- Lower half of a small air manifold housing, worn above the wrist on a therapy glove.
- Datum: middle of the seam with the cover; x to the fingers, z up.
- Cover: 33 x 60 mm (x, y), rear corners R9, front corners R3. Its two bosses, 4.8 across, reach z = -2 at (6, ±16) and take 2.2 x 6.5 screws from below.
- Inside lies an air rail, 8 across and 55 long, along y at x = -5, z = 0.
- Two 5 mm necks leave the rear at y = ±16. Each has a 7.6 mm flange that must bear on the wall when a hose is pulled.
- Four tubes leave the front at y = ±8 and ±24, swollen to 6.8 mm over their barbs.
- A cloth tab is glued underneath, from x = -12 to 14 and y = -8.5 to 16.5.
- Quantity: 30,000 a year.

All the tube axes lie in the seam, so every opening can be a half-round notch in the edge and the mould needs no slide. The front notches are 7.1 mm across, for the swollen tubes. The rear ones are 5.1, so the necks fit but their flanges cannot pass.

I take ABS with 1.6 mm walls and 1° of draft, 7.5 mm deep. Three ribs come up to z = -4 and carry the rail. The underside is flat for the tab, with its edge rounded to 2.4 mm because it faces the wrist.

Each screw boss has a recess 1 mm deep that centres the cover's boss. The screw head seats at z = -3.6 in a well, about 2 mm below the surface, with 1.6 mm of plastic under it. That leaves 4.9 mm of thread in the cover. The tab overlaps one well, so the housing is screwed shut before gluing.

The model, in CadQuery:

```python
"""Manifold base."""

import cadquery as cq

DRAFT = 1
CLEAR_D = 2.5
HEAD_ROOM_D = 5
BOSS_D = 4.8
MANIFOLD_L, MANIFOLD_W, MANIFOLD_H, MANIFOLD_WALL = 33, 60, 15, 1.6
FRONT_R, REAR_R = 3, 9
PORT_Z = MANIFOLD_H / 2
COCK_PITCH = 16
COCK_Y = [(1.5 - k) * COCK_PITCH for k in range(4)]
REAR_Y = (COCK_PITCH, -COCK_PITCH)  # thumb branch, hose
RAIL_X = -5
RAIL_D = 8
SHANK_D = 5
NOTCH_D = 7.1
MANIFOLD_SCREWS = [(6, y) for y in REAR_Y]


def manifold_plan(inset=0.0):
    return (
        cq.Sketch()
        .rect(MANIFOLD_L - 2 * inset, MANIFOLD_W - 2 * inset)
        .vertices("<X")
        .fillet(REAR_R - inset)
        .reset()
        .vertices(">X")
        .fillet(max(FRONT_R - inset, 1))
        .reset()
    )


def manifold_room():
    """The inside of the base, from the seam."""
    return (
        cq.Workplane("XY")
        .placeSketch(manifold_plan(MANIFOLD_WALL))
        .extrude(-(PORT_Z - MANIFOLD_WALL), taper=DRAFT)
        .faces("<Z")
        .edges()
        .fillet(MANIFOLD_WALL / 2)
    )


def tube_notches(x, d, ys):
    return (
        cq.Workplane("YZ", origin=(x - 2.5, 0, 0))
        .pushPoints([(y, 0) for y in ys])
        .circle(d / 2)
        .extrude(5)
    )


def posts(d, start, end, taper=DRAFT):
    """Round bosses or holes along z at the screws, d across at start, which narrow toward end."""
    return (
        cq.Workplane("XY", origin=(0, 0, start))
        .pushPoints(MANIFOLD_SCREWS)
        .circle(d / 2)
        .extrude(end - start, taper=taper)
    )


# ribs that hold the distributor
ribs = (
    cq.Workplane("XY", origin=(0, 0, -RAIL_D / 2))
    .pushPoints([(RAIL_X, y) for y in (-20, 0, 20)])
    .rect(6, 1.2)
    .extrude(-(PORT_Z - RAIL_D / 2 - 1))
)

SEAT_Z = -3.6  # the manifold screws' heads, from the seam

result = (
    cq.Workplane("XY")
    .placeSketch(manifold_plan())
    .extrude(-PORT_Z, taper=DRAFT)
    .faces("<Z")
    .edges()
    .fillet(1.5 * MANIFOLD_WALL)
    .cut(manifold_room())
    .cut(tube_notches(MANIFOLD_L / 2, NOTCH_D, COCK_Y))
    .cut(tube_notches(-MANIFOLD_L / 2, SHANK_D + 0.1, REAR_Y))
    .union(ribs)
    .union(posts(7.6, -PORT_Z + 1, -1))
    .cut(posts(HEAD_ROOM_D, -PORT_Z, SEAT_Z))
    .cut(posts(CLEAR_D, SEAT_Z, 0, 0))
    .cut(posts(BOSS_D + 0.1, 0, -2, 0))
)
```
